The screw in the middle of a red valve handle needs a cover, which should also show the ways to turn. 100,000 a year; it carries no load, but must come off with a blade.

Datum is the ledge it lies on, in a recess 15.5 mm across and 1.4 mm deep. Below the ledge a 13.4 mm well goes down 6.1 mm to a floor 2.5 mm thick. The screw's head, 8 mm across and 3.5 mm high, stands on that floor.

Two opposite windows pass through the floor, 4.4 mm wide, between 4.15 and 5.9 mm from the centre. Beneath the windows there is free space out to 6.6 mm from the centre and down to 11.1 mm below the ledge, round a central boss of 4.2 mm radius.

The windows invite a snap fit, so the cap is one ABS moulding with two hooked tabs and no separate fastener. The disc is 15 mm across and 1.6 mm thick, 0.25 mm clear of the recess and 0.2 mm proud. Two raised arrows show the ways to turn.

Each tab is 4 mm wide, about 1 mm thick and 10.7 mm long. It passes outside the screw's head and catches 0.45 mm under the floor. The tab is curved across its width, so its inner corners lie 0.86 mm from its neutral axis. Bending that far strains them by about 3 × 0.86 × 0.45 / 9.2² = 1.4 per cent, short of ABS's yield at 2 per cent or more, and the tab still just clears the boss. The tips have lead-ins, and the hooks' backs slope so that a blade can lift the cap. The hold is light.

A slide behind each tab frees its hook in the mould. The gate sits on a 0.3 mm flat of the rim, so its stub clears the recess.

The model, in CadQuery:

```python
"""Cap."""

from math import cos, radians, sin, tan
import cadquery as cq

DRAFT, CORE_DRAFT = 1, 0.6
CORE_SLOPE = tan(radians(CORE_DRAFT))
STEM_TOP = 33
HANDLE_TOP = 43
SOCKET_PLAY = 0.2
CAP_D = 15
CAP_T = 1.6
CAP_PROUD = 0.2
GATE_FLAT = 0.3  # on the cap's rim, so that the gate's vestige clears the hub
ARROW_R, ARROW_SWEEP, ARROW_W, ARROW_HEAD, ARROW_H = 5.4, 32, 0.5, 0.8, 0.2
TAB_D = 11.6
TAB_W = 4
TAB_T = 1
HOOK, HOOK_L, HOOK_LAND, HOOK_RAMP = 0.55, 1.9, 0.3, 0.25
EDGE_R = 0.5
CAP_SEAT = HANDLE_TOP + CAP_PROUD - CAP_T


def turned(*points):
    """A solid of revolution about z, from (radius, z) corners."""
    return cq.Workplane("XZ").polyline(points).close().revolve(360, (0, 0), (0, 1))


def polar(radius, angle):
    """The point at a radius and an angle in degrees."""
    return radius * cos(radians(angle)), radius * sin(radians(angle))


back, ledge = TAB_D / 2, STEM_TOP - SOCKET_PLAY - CAP_SEAT
cap = (
    cq.Workplane("XY")
    .circle(CAP_D / 2)
    .extrude(CAP_T)
    .intersect(cq.Workplane("XY").box(CAP_D, 2 * CAP_D, 4 * CAP_T).translate((GATE_FLAT, 0, 0)))
    .faces(">Z")
    .edges()
    .fillet(EDGE_R)
)

# raised arrows for the ways to open and to shut
outer, inner = ARROW_R + ARROW_W / 2, ARROW_R - ARROW_W / 2
shaft = (
    cq.Workplane("XY", origin=(0, 0, CAP_T))
    .moveTo(outer, 0)
    .threePointArc(polar(outer, -ARROW_SWEEP / 2), polar(outer, -ARROW_SWEEP))
    .tangentArcPoint(polar(inner, -ARROW_SWEEP), relative=False)
    .threePointArc(polar(inner, -ARROW_SWEEP / 2), (inner, 0))
    .close()
    .extrude(ARROW_H)
)
head = (
    cq.Workplane("XY", origin=(ARROW_R, 0, CAP_T))
    .transformed(rotate=(0, 0, 90))
    .polygon(3, 2 * ARROW_HEAD)
    .extrude(ARROW_H)
)
arrow = shaft.union(head)
cap = cap.union(arrow).union(arrow.mirror("YZ"))

# two tabs that hook under the hub's floor; their backs slope, so that a blade can prise the cap off
tip = ledge - HOOK_L
tip_w = TAB_W + 2 * tip * tan(radians(DRAFT))
tabs = turned(
    (back - TAB_T + ledge * CORE_SLOPE, 0),
    (back - TAB_T, tip),
    (back - HOOK / 2, tip),
    (back + HOOK, ledge - HOOK_RAMP - HOOK_LAND),
    (back + HOOK, ledge - HOOK_RAMP),
    (back, ledge),
    (back, 0),
).intersect(
    cq.Workplane("XZ")
    .polyline([(-TAB_W / 2, 0), (-tip_w / 2, tip), (tip_w / 2, tip), (TAB_W / 2, 0)])
    .close()
    .extrude(CAP_D / 2, both=True)
)

result = cap.union(tabs)
```
